The upper half of a machine guard must let people watch the work. This is the infill for one of two equal windows.

- Frame: aluminium profile with slots 10.5 mm deep and 4.6 mm wide all round.
- Clear opening between the profiles: 775 mm wide, 1,099.5 mm high.
- At a top corner a solid connector block replaces the profiles. It has no slots, and its edges line up with the opening.
- The infill stands in the lower slot and is enclosed by the frame as the guard is built.
- Indoors, 5 to 40 °C, assembled at about 20 °C. Powder dust is wiped off.
- It may be knocked by a hand, a tool or a sack, and must not shatter.
- 40 a year.

Polycarbonate, because acrylic or plain glass can break into sharp pieces when a tool hits it. A 4 mm sheet enters the 4.6 mm slot with 0.6 mm of play.

The pane is 793 mm wide and 1,117.5 mm high. It stands on the floor of the lower slot, with 1.5 mm free at each side and 3 mm above. From 20 to 40 °C its height grows by 1,117.5 × 70e-6 × 20 = 1.6 mm, so it does not bind. It still sits 9 mm deep in the side slots and 7.5 mm in the upper one.

A square corner would run 9 by 7.5 mm into the solid connector. All four corners are therefore cut off by 20 mm, so the pane fits either way up.

It is routed from flat sheet and needs no holes. Whether the edges stay in their slots when a person falls against the middle is to be tested.

CAD program (CadQuery, mm):

```python
"""Side pane."""

import cadquery as cq

BAY_Y = (-455, 1200)
BAY_DEEP = BAY_Y[1] - BAY_Y[0]
PROFILE = 35
SLOT = (10.5, 4.6)
GUARD_HIGH = 1900
WAIST = 748
PANE_T = 4


def infill(t, wide, low, high):
    """It stands in the slot of the rail whose middle is at low, with room to grow in the other three."""
    floor, room = PROFILE / 2 - SLOT[0], 1.5
    bottom, top = low + floor, high - floor - 2 * room
    return (
        cq.Workplane("XZ")
        .center(wide / 2, (bottom + top) / 2)
        .rect(wide - PROFILE - 2 * (floor + room), top - bottom)
        .extrude(t / 2, both=True)
        .edges("|Y")
        .chamfer(2 * SLOT[0] - 1)
    )


wide = (BAY_DEEP + PROFILE) / 2
waist = WAIST
high = GUARD_HIGH

result = infill(PANE_T, wide, waist, high - PROFILE / 2)
```
